- 400 a year, one in each tissue processor. It forms the ceiling of the bottle rack and shuts off the 230 V heater and leads under the wax oven above.
- Datum: midway between the frame walls, at the rear face of the oven's front lip, level with the fixing threads. y runs back, z up.
- Walls stand at x = ±257. Each has M4 threads at y = 84 and 354, z = 0, reached only from the rack below.
- On each wall a screw head, 8 mm wide, stands 3.5 mm inward at y = 34, z = -13. Both screws are driven after this part is in.
- The lip hangs down to z = -14. A bulkhead stands at y = 399 and ends at z = 11.
- Above, the oven's side flanges come down to z = 12 along both walls, and the heater's foam to z = 16.
- Bottles slide in and out below, with their tops at z = -27.
- A cable tie mount, 19 mm square, is stuck on top at x = 30, y = 379.
- The heater reaches 85 °C. Solvent vapour may be present. It carries only itself and one lead.

This is a cover with almost no load, so I use the thinnest stainless sheet in the machine, 0.76 mm, laser-cut and bent. Stainless needs no paint near a warm heater and solvent bottles.

The sheet is a shallow pan, 513 × 398 mm, turned upside down. That leaves 0.5 mm to each wall, to the lip and to the bulkhead, so it goes in from the front yet leaves no gap for a finger. The top lies flush with the bulkhead's edge, 5 mm under the foam.

All four flanges point down. Upward ones would run into the oven's side flanges, only 1 mm above. Pointing down, they also put the screws where a key can reach them from the rack.

The side flanges are 18 mm high, which leaves 4.7 mm of metal below each 4.5 mm screw hole. Front and rear have no holes, and 12 mm is enough there to stiffen the thin sheet across its 513 mm span. Bottles still pass 20 mm below the deepest flange, but the screw heads on the walls sit only 2 mm below it, so the side flanges can't grow.

The model, in CadQuery:

```python
"""Oven guard. The ceiling of the bottle rack: it shuts in the oven's heater and its leads.

The origin is on the floor, under the middle of the machine's front. The brief's datum lies at (0, 45.9, 623).
"""

import math

import cadquery as cq

THIN = 0.76
FRAME_T = 1.9
INNER = 257
SLIDE_IN = INNER - 0.5
BOTTLE_Y = 42
BOTTLE_L = 400
BULK_Y = BOTTLE_Y + BOTTLE_L + 3
OVEN_Z = 657
OVEN_LIP = 44
GUARD_Z = OVEN_Z - 23
GUARD_SCREWS = [(y, GUARD_Z - 11) for y in (130, 400)]
SIDES = (-1, 1)

FRONT_Y, BACK_Y = OVEN_LIP + FRAME_T + 0.5, BULK_Y - 0.5
MID_Y = (FRONT_Y + BACK_Y) / 2
WIDTH, DEPTH = 2 * SLIDE_IN, BACK_Y - FRONT_Y
RELIEF = 0.6


def flange(middle, inward, bend, wall, height, t):
    """A square bend of inside radius t, centred on the middle of its outer corner line, and its leg down. Below the relief the leg widens from bend to wall."""
    inward = cq.Vector(*inward)
    plane = cq.Plane(origin=middle, xDir=inward, normal=inward.cross(cq.Vector(0, 0, -1)))
    r = 2 * t
    c = math.sqrt(0.5)
    section = (
        cq.Workplane(plane)
        .moveTo(r, 0)
        .threePointArc((r - r * c, r - r * c), (0, r))
        .lineTo(0, height)
        .lineTo(t, height)
        .lineTo(t, r)
        .threePointArc((r - t * c, r - t * c), (r, t))
        .close()
        .extrude(bend / 2, both=True)
    )
    leg = (
        cq.Workplane(plane)
        .moveTo(0, 2.5 * t)
        .lineTo(t, 2.5 * t)
        .lineTo(t, height)
        .lineTo(0, height)
        .close()
        .extrude(wall / 2, both=True)
    )
    return section.union(leg)


# A level sheet with its outer face at GUARD_Z, and flanges down. Corners are closed, with a relief at the root.
guard = (
    cq.Workplane("XY", origin=(0, MID_Y, GUARD_Z - THIN))
    .box(WIDTH - 4 * THIN, DEPTH - 4 * THIN, THIN, centered=(True, True, False))
)
for s in SIDES:
    guard = guard.union(
        flange(
            (s * SLIDE_IN, MID_Y, GUARD_Z), (-s, 0, 0),
            DEPTH - 4 * THIN - 2 * RELIEF, DEPTH - 2 * (THIN + 0.5), 18, THIN,
        )
    )
for y, inward in ((FRONT_Y, (0, 1, 0)), (BACK_Y, (0, -1, 0))):
    guard = guard.union(
        flange((0, y, GUARD_Z), inward, WIDTH - 4 * THIN - 2 * RELIEF, WIDTH, 12, THIN)
    )

screws = cq.Workplane("YZ").pushPoints(GUARD_SCREWS).circle(4.5 / 2).extrude(INNER, both=True)
guard = guard.cut(screws)

result = guard
```
